Design the end fitting that joins the rod of a gas-loaded cylinder to a robot's swinging arm.

- Pin side: a sealed roller bearing, 40 × 68 × 38 mm, pressed in by its outer ring. Its axis is the datum.
- Rod side: a 35 mm rod with a flat end, joined by an M20 stud on the cylinder's line. The joint is tightened to 80 kN, and the fitting must be held by a spanner meanwhile.
- Room: it works in a slot 68 mm wide. On the side away from the rod, the slot's wall comes within 56 mm of the pin's axis.
- Load: a pull that swings between 28 and 37 kN at every stroke, 43 kN at most.
- It hangs in the open, among splashes and dust.
- 1,500 a year.

The pull is steady in direction, so a flat eye cut from plate will do. S355 plate is flame-cut to outline, faced to 38 mm, the bearing's own width, and bored.

Round the bearing the radius is 50 mm, which clears the slot's wall by 6. That leaves 16 mm of steel beside the bore. At 43 kN the two sides see 43,000 / (2 × 16 × 38) = 35 MPa, low enough for endless strokes.

Toward the rod the eye narrows to about 48 mm. A spanner holds it there across its two faced sides, 38 mm apart. The rod's seat lies 75 mm from the pin. The M20 thread is 28 mm deep, and with its drill point the hole ends 2 mm short of the bearing's bore, so the neck can't be shorter.

Seat and thread are cut in one set-up. The rod's end then bears all round and the tightened stud isn't bent.

Bare S355 would rust among the splashes, so the eye is painted. Only the bore, the thread and the circle where the rod bears stay bare, as paint under the rod's end would creep and slacken the joint.

The part in CadQuery (millimetres):

```python
"""Rod eye."""

import math
import cadquery as cq

SMALL_STOCK = 3
LEAD = 0.5  # lead-in chamfer
ROLLER_GRIP = 0.015  # interference of a roller bearing's outer ring: N7
PITCH = 2.5  # of the stud's thread

EYE_BEARING = (40, 68, 38)
ROD_EYE_R = 50
ROD_EYE_FLAT = 75
ROD_EYE_T = EYE_BEARING[2]
CORNER = (4 - ROD_EYE_FLAT - SMALL_STOCK, 20, 4)  # the rod's seat is faced, square to its thread
STUD_D, STUD_DEPTH = 20, 28

# The flanks are tangent to the eye and to the corner circles of the blank
x, y, r = CORNER
normal = math.atan2(y, x) - math.acos((ROD_EYE_R - r) / math.hypot(x, y))
tangent_x, tangent_y = ROD_EYE_R * math.cos(normal), ROD_EYE_R * math.sin(normal)
flat_y = (ROD_EYE_R + ROD_EYE_FLAT * math.cos(normal)) / math.sin(normal)

eye = (
    cq.Workplane("XY")
    .moveTo(-ROD_EYE_FLAT, -flat_y)
    .lineTo(tangent_x, -tangent_y)
    .threePointArc((ROD_EYE_R, 0), (tangent_x, tangent_y))
    .lineTo(-ROD_EYE_FLAT, flat_y)
    .close()
    .extrude(ROD_EYE_T / 2, both=True)
)

# bearing seat
eye = (
    eye.faces(">Z")
    .workplane(origin=(0, 0, 0))
    .hole(EYE_BEARING[1] - ROLLER_GRIP)
    .faces(">Z")
    .edges(cq.selectors.RadiusNthSelector(0))
    .chamfer(LEAD)
)

# stud
core = (STUD_D - PITCH) / 2  # The tap drill
pilot_depth = STUD_DEPTH + 3 * PITCH
stud = (
    cq.Workplane("XY", origin=(-ROD_EYE_FLAT, 0, 0))
    .polyline([
        (0, 0),
        (0, STUD_D / 2),
        (STUD_DEPTH, STUD_D / 2),
        (STUD_DEPTH, core),
        (pilot_depth, core),
        (pilot_depth + core * math.tan(math.radians(20)), 0),
    ])
    .close()
    .revolve(360, (0, 0, 0), (1, 0, 0))
)

result = eye.cut(stud)
```
